Needed at 600,000 a year, this is the upper half of a drone's folding rear arm, and one piece must serve left and right. Datum: the hinge axis in the seam with the lower half, x toward the rotor, z up. The hinge bore is 5.15 mm, above a face at z 3.7; body stops stand 5.5 mm off the centreline beside the root. On the seam lies a motor, 8 × 16 mm, from x 51.6 to 67.6, which needs cooling; a rubber pad in the lower half presses it up. At x 79 are a gear of 9.7 mm radius, a 4 × 2 mm bush with its lower face at z 3.3, and a rotor hub that turns above z 6.8. The lower half brings 1.4 mm screws at (14, 0) and (67.5, ±8.2), reaching z 2.8, and 1.6 mm dowels at (70.5, ±8.5). Four wires, two of 0.9 mm and two of 0.6 mm, leave around the hinge end, and stay still while the arm folds through 120°. A lamp inside should glow through. The rotor lifts 0.43 N and twists with 17 N mm.

Lift gives 0.43 × 79 = 34 N mm at the hinge, which is little, so stiffness and fit set the shape. I mould it in frosted ABS, which lets the lamp glow through, with 1.05 mm walls.

The root is slim, 3.5 mm high, to pass under the face at z 3.7. Past x 27 the beam steps up to 5.7 mm to take the motor, which two cradle ribs hold and two end ribs keep from sliding. The pod's top rises to 6.5 mm over the bush, 0.3 mm under the hub. A 5 mm trunnion, 3 mm long and cored, stands on a thickened floor.

The wires get a slot 1.7 mm high at the seam, so they can be laid in with their plug already on. It is 157° wide round the root's end, so they stay still while the arm folds. Six vents lie over the motor. A cross rib at x 37 has two legs that reach 1.2 mm into the lower half and keep the long seam aligned. Everything is symmetrical about the centreline, so one tool serves both sides.

CAD program (build123d, mm):

```python
"""Rear shell."""

import math
from collections import namedtuple
from functools import cache
from build123d import *

def flipped(corners, side=-1):
    return [(side * x, *rest) for x, *rest in corners]


def both_sides(half):
    """A symmetric outline from its corners on +x."""
    return list(half) + flipped([c for c in reversed(half) if c[0] > 0])


DRAFT = 1
WALL = 1.05
TIGHT = 0.03  # the bush's press fit, on the diameter
LEAD_IN = 0.3
Screw = namedtuple("Screw", "d length head pilot clear boss")
ARM_SCREW = Screw(d=1.4, length=4, head=2.7, pilot=1.1, clear=1.6, boss=3.4)
Arm = namedtuple("Arm", "hinge length sweep fold step skew half_width foot_d")
FRONT = Arm(hinge=(21.8, -43, 34.5), length=72.5, sweep=-30.5, fold=110, step=16, skew=0.5, half_width=6.3, foot_d=4.4)
REAR = Arm(hinge=(22.2, 35, 10.5), length=79, sweep=33, fold=-120, step=27, skew=0, half_width=5.8, foot_d=5.6)
ROOT_R, ROOT_HALF = 5.5, 3.5
BEAM_HALF, NECK_HALF_WIDTH, RAMP = 5.7, 5.3, 4
POD_R, POD_HALF, POD_EDGE = 11.4, 6, 1.5
CROWN_DISC_R, CROWN_DISC_TOP = 8.6, 6.5
TIP_RIB_ANGLES = (-25, 0, 25)  # at the pod's tip
TRUNNION_D = 5
TRUNNION_LENGTH = 3
TRUNNION_CORE = 2
WIRE_SLOT, WIRE_SLOT_HALF = 1.7, 75  # its height, and half its angle about the hinge, measured 3 mm outside the root's round end
ROOT_SCREW_X, ROOT_BOSS_D = 14, 4.8
SCREW_SEAT = -1.2
LUG_BACK, LUG_Y, LUG_D, LUG_TOP = 11.5, 8.2, 3.8, 4.3
DOWEL_BACK = 8.5
DOWEL_Y = 8.5
DOWEL_D = 1.6
VENT_BACKS, VENT_Y, VENT_SIZE = (15.5, 20, 25.5), 1.6, (2.2, 1.6)
CROSS_RIB_PAST_STEP, SPINE_RIB_DEPTH = 10, 1.2
MOTOR_D = 8
MOTOR_LENGTH = 16
MOTOR_BACK, CRADLE_BACKS, MOTOR_END_PLAY = 11.4, (13.4, 22.8), 0.15  # from the rotor shaft
CRADLE_PLAY = 0.1  # all of it under the can, which the rubber pad in the lower half lifts onto its axis
BUSH_BORE, BUSH_D, BUSH_LENGTH, BUSH_PROUD = 2, 4, 2, 0.15
BUSH_SEATS = {1: 3.3, -1: 3.45}  # the inner faces, above and below the seam; thrust lifts the gear against the upper one


def polar(r, degrees, at=(0, 0)):
    return at[0] + r * math.cos(math.radians(degrees)), at[1] + r * math.sin(math.radians(degrees))


def lean(height, draft=DRAFT):
    return abs(height) * math.tan(math.radians(draft))


def rect(x0, x1, y0, y1, r=0):
    (x0, x1), (y0, y1) = sorted((x0, x1)), sorted((y0, y1))
    return [(x0, y0, r), (x1, y0, r), (x1, y1, r), (x0, y1, r)]


def contour(corners, z=0, inset=0):
    """A face at height z through corners (x, y) or (x, y, radius), drawn in by inset."""
    if sum(a[0] * b[1] - a[1] * b[0] for a, b in zip(corners, [*corners[1:], corners[0]])) < 0:
        corners = corners[::-1]
    points, ends = [Vector(c[0], c[1], z) for c in corners], []
    for k, corner in enumerate(corners):
        u, v = (points[k] - points[k - 1]).normalized(), (points[(k + 1) % len(points)] - points[k]).normalized()
        turn = math.atan2(u.cross(v).Z, u.dot(v))
        inward = Vector(0, 0, 1).cross(u + v).normalized()
        tip = points[k] + inward * (inset / math.cos(turn / 2))
        r = max(corner[2] - math.copysign(1, turn) * inset, 0.15) if corner[2:] and corner[2] else 0
        back, bulge = r * abs(math.tan(turn / 2)), math.copysign(r / math.cos(turn / 2) - r, turn)
        ends.append((tip - u * back, tip + inward * bulge, tip + v * back) if r else (tip,))
    edges = []
    for here, ahead in zip(ends, [*ends[1:], ends[0]]):
        if len(here) == 3:
            edges.append(Edge.make_three_point_arc(*here))
        edges.append(Edge.make_line(here[-1], ahead[0]))
    return Face(Wire(edges))


def prism(corners, z0, z1, inset=0, draft=DRAFT):
    """The outline from z0 to z1, narrowing on the way by the draft."""
    return Solid.make_loft([contour(corners, z0, inset).outer_wire(), contour(corners, z1, inset + lean(z1 - z0, draft)).outer_wire()],
                           ruled=True)


def pad(corners, z0, z1, inset=0, draft=DRAFT, mode=Mode.ADD):
    add(prism(corners, z0, z1, inset, draft), mode=mode)


def pads(outlines, z0, z1, inset=0, draft=DRAFT, mode=Mode.ADD):
    add([prism(corners, z0, z1, inset, draft) for corners in outlines], mode=mode)


def pockets(outlines, z0, z1, inset=0, draft=DRAFT):
    pads(outlines, z0, z1, inset, draft, Mode.SUBTRACT)


def turned(profile, spots=((0, 0),), mode=Mode.ADD):
    """A profile (r, z) or (r, z, corner radius), revolved about z at each spot."""
    solid = Solid.revolve(Plane.XZ * contour(profile), 360, Axis.Z)
    add([solid.translate((x, y, 0)) for x, y in spots], mode=mode)


def posts(spots, d, z0, z1, draft=0.6, mode=Mode.ADD):
    """Bosses of diameter d at their free end z1, standing on z0."""
    turned([(0, z0), (d / 2 + lean(z1 - z0, draft), z0), (d / 2, z1), (0, z1)], spots, mode)


def holes(spots, d, mouth, bottom, draft=0.0, lead_in=0.0):
    """Cored holes of diameter d at their mouth."""
    rim = [(d / 2 + lead_in, mouth), (d / 2, mouth + math.copysign(lead_in, bottom - mouth))] if lead_in else [(d / 2, mouth)]
    turned([(0, mouth), *rim, (d / 2 - lean(bottom - mouth, draft), bottom), (0, bottom)], spots, Mode.SUBTRACT)


def pilots(spots, screw, mouth, bottom):
    holes(spots, screw.pilot, mouth, bottom, 0.6, 0.15)


def rod(d, start, end, mode=Mode.ADD):
    """A cylinder between two points."""
    way = Vector(end) - Vector(start)
    add(Solid.make_cylinder(d / 2, way.length, Plane(start, z_dir=way)), mode=mode)


def beam(arm, up, wall=0):
    """One half of the faceted beam, from inside the root to the pod; with wall, the room in it."""
    bevel = 0.9 - wall / 2
    rows = [(arm.step - RAMP / 2 + wall / 2, ROOT_R - 0.3, ROOT_HALF - 0.3, arm.skew),
            (arm.step + RAMP / 2 + wall / 2, arm.half_width, BEAM_HALF, arm.skew),
            (arm.length - POD_R + 3, NECK_HALF_WIDTH, BEAM_HALF, 0)]
    sections = []
    for x, half, high, skew in rows:
        half, high = half - wall, high - wall
        side = [(half, 0), (half - lean(high, 1.5), high - bevel), (half - lean(high, 1.5) - bevel, high)]
        sections.append(Wire.make_polygon([(x + skew * y, y, up * z) for y, z in both_sides(side)]))
    return Solid.make_loft(sections, ruled=True)


def root(arm, up, wall=0):
    """One half of the slim root, round about the hinge; with wall, the room in it."""
    end, sections = arm.step + RAMP / 2 + wall, []
    for z, inset in ((0, 0), (ROOT_HALF - wall - 0.6, lean(ROOT_HALF)), (ROOT_HALF - wall, 0.6)):
        r, z = ROOT_R - 1.4 * wall - inset, up * z
        sides = Wire.make_polygon([(0, -r, z), (end - arm.skew * r, -r, z), (end + arm.skew * r, r, z), (0, r, z)], close=False)
        sections.append(Wire([*sides.edges(), Edge.make_three_point_arc((0, r, z), (-r, 0, z), (0, -r, z))]))
    return Solid.make_loft(sections, ruled=True)


def lug_spots(arm):
    return [(arm.length - LUG_BACK, y) for y in (LUG_Y, -LUG_Y)]


def dowel_spots(arm):
    return [(arm.length - DOWEL_BACK, y) for y in (DOWEL_Y, -DOWEL_Y)]


def cross_rib_x(arm):
    return arm.step + CROSS_RIB_PAST_STEP


def arm_half(arm, up):
    """What shell (up = 1) and cover (up = -1) have in common: skin, motor cradles, bush seat and trunnion."""
    pod, seat, end = [(arm.length, 0)], BUSH_SEATS[up] + BUSH_PROUD, ROOT_HALF + TRUNNION_LENGTH
    top = CROWN_DISC_TOP if up > 0 else POD_HALF
    disc = [(CROWN_DISC_R, POD_HALF), (CROWN_DISC_R - 0.4, top)] if up > 0 else []
    under_disc = [(CROWN_DISC_R - 0.7, POD_HALF - WALL), (CROWN_DISC_R - 1.1, top - WALL)] if up > 0 else []
    skin = [(0, 0), (POD_R, 0), (POD_R - lean(POD_HALF), POD_HALF, POD_EDGE), *disc, (0, top)]
    hollow = [(0, 0), (POD_R - WALL, 0), (POD_R - WALL - lean(POD_HALF), POD_HALF - WALL, POD_EDGE - WALL), *under_disc,
              (BUSH_D / 2 + WALL + 0.1, top - WALL), (BUSH_D / 2 + WALL, seat), (0, seat)]
    motor_face, motor_tail = arm.length - MOTOR_BACK + MOTOR_END_PLAY, arm.length - MOTOR_BACK - MOTOR_LENGTH - MOTOR_END_PLAY
    cradles = [arm.length - back for back in CRADLE_BACKS] + [motor_face + 0.6, motor_tail - 0.6]
    with BuildPart() as room:
        add([root(arm, up, WALL), beam(arm, up, WALL)])
        pockets([rect(x - 0.63, x + 0.63, -POD_R, POD_R) for x in cradles], up * BEAM_HALF, 0, draft=0.6)
        posts([(0, 0)], 2 * ROOT_R - 2, up * ROOT_HALF, up * WIRE_SLOT, mode=Mode.SUBTRACT)  # a thick floor under the trunnion
        posts([(ROOT_SCREW_X, 0)], ROOT_BOSS_D, up * BEAM_HALF, 0, mode=Mode.SUBTRACT)
        turned([(r, up * z, *edge) for r, z, *edge in hollow], pod)
    with BuildPart() as half:
        add([root(arm, up), beam(arm, up)])
        turned([(r, up * z, *edge) for r, z, *edge in skin], pod)
        posts([polar(POD_R - 1, angle, pod[0]) for angle in TIP_RIB_ANGLES], 2.8, 0, up * (POD_HALF - 2), DRAFT)
        lug_x, lug_y = arm.length - LUG_BACK - LUG_D / 2, LUG_Y + LUG_D / 2
        pad([(lug_x, -lug_y, LUG_D / 2), (arm.length - 4, -lug_y), (arm.length - 4, lug_y), (lug_x, lug_y, LUG_D / 2)], 0,
            LUG_TOP if up > 0 else SCREW_SEAT)
        trunnion = [(0, 0), (TRUNNION_D / 2, 0), (TRUNNION_D / 2, end - LEAD_IN), (TRUNNION_D / 2 - LEAD_IN, end), (0, end)]
        turned([(r, up * z) for r, z in trunnion])
        add(room.part, mode=Mode.SUBTRACT)
        holes([(0, 0)], TRUNNION_CORE, up * end, up * (ROOT_HALF + 0.6), 3)
        rod(MOTOR_D + CRADLE_PLAY, (motor_tail, 0, -CRADLE_PLAY / 2), (motor_face, 0, -CRADLE_PLAY / 2), Mode.SUBTRACT)
        rod(MOTOR_D - 2.6, (motor_tail - 2, 0, 0), (motor_face + 3, 0, 0), Mode.SUBTRACT)
        holes(pod, BUSH_D - TIGHT, up * seat, up * (BUSH_SEATS[up] + BUSH_LENGTH), lead_in=0.2)
    return half.part


def wire_slot():
    """At the seam, so that the wires are laid in with their plug on, and stay still while the arm folds"""
    return prism([(1, 0), *(polar(ROOT_R + 3, 180 + k * WIRE_SLOT_HALF) for k in (-1, -0.4, 0.4, 1))], -0.5, WIRE_SLOT)


@cache
def arm_shell(arm):
    rib_x = cross_rib_x(arm)
    with BuildPart() as shell:
        add(arm_half(arm, 1))
        add(wire_slot(), mode=Mode.SUBTRACT)
        holes([(arm.length, 0)], BUSH_BORE + 0.8, CROWN_DISC_TOP, 0)
        pilots([(ROOT_SCREW_X, 0)], ARM_SCREW, 0, ROOT_HALF)
        holes([(ROOT_SCREW_X, 0)], ARM_SCREW.boss, BEAM_HALF, ROOT_HALF - 0.25, 5)
        pilots(lug_spots(arm), ARM_SCREW, 0, LUG_TOP - 0.9)
        holes(dowel_spots(arm), DOWEL_D + 0.15, 0, LUG_TOP - WALL, 0.6, 0.15)
        # The cross rib's two legs reach into the cover, and locate it
        inside = arm.half_width - WALL - 0.35
        pad(rect(rib_x - 0.6, rib_x + 0.6, -inside - 0.5, inside + 0.5), BEAM_HALF - 0.9, 2.2, draft=0.6)
        pads([rect(rib_x - 0.57, rib_x + 0.57, y * 2.6, y * (inside + 0.5)) for y in (1, -1)], 2.2, 0, draft=0.6)
        pads([rect(rib_x - 0.54, rib_x + 0.54, y * 2.7, y * inside) for y in (1, -1)], 0, -1.2, draft=0.6)
        if arm is FRONT:
            pad(rect(arm.step + RAMP / 2 + 1, arm.length - MOTOR_BACK - MOTOR_LENGTH - 0.7, -0.55, 0.55), BEAM_HALF - 0.5,
                BEAM_HALF - WALL - SPINE_RIB_DEPTH, draft=0.6)
        with BuildSketch(Plane.XY.offset(BEAM_HALF)):
            with Locations([(arm.length - back, y) for back in VENT_BACKS for y in (VENT_Y, -VENT_Y)]):
                RectangleRounded(*VENT_SIZE, 0.4)
        extrude(amount=-WALL, mode=Mode.SUBTRACT)
    return shell.part


result = arm_shell(REAR)
```
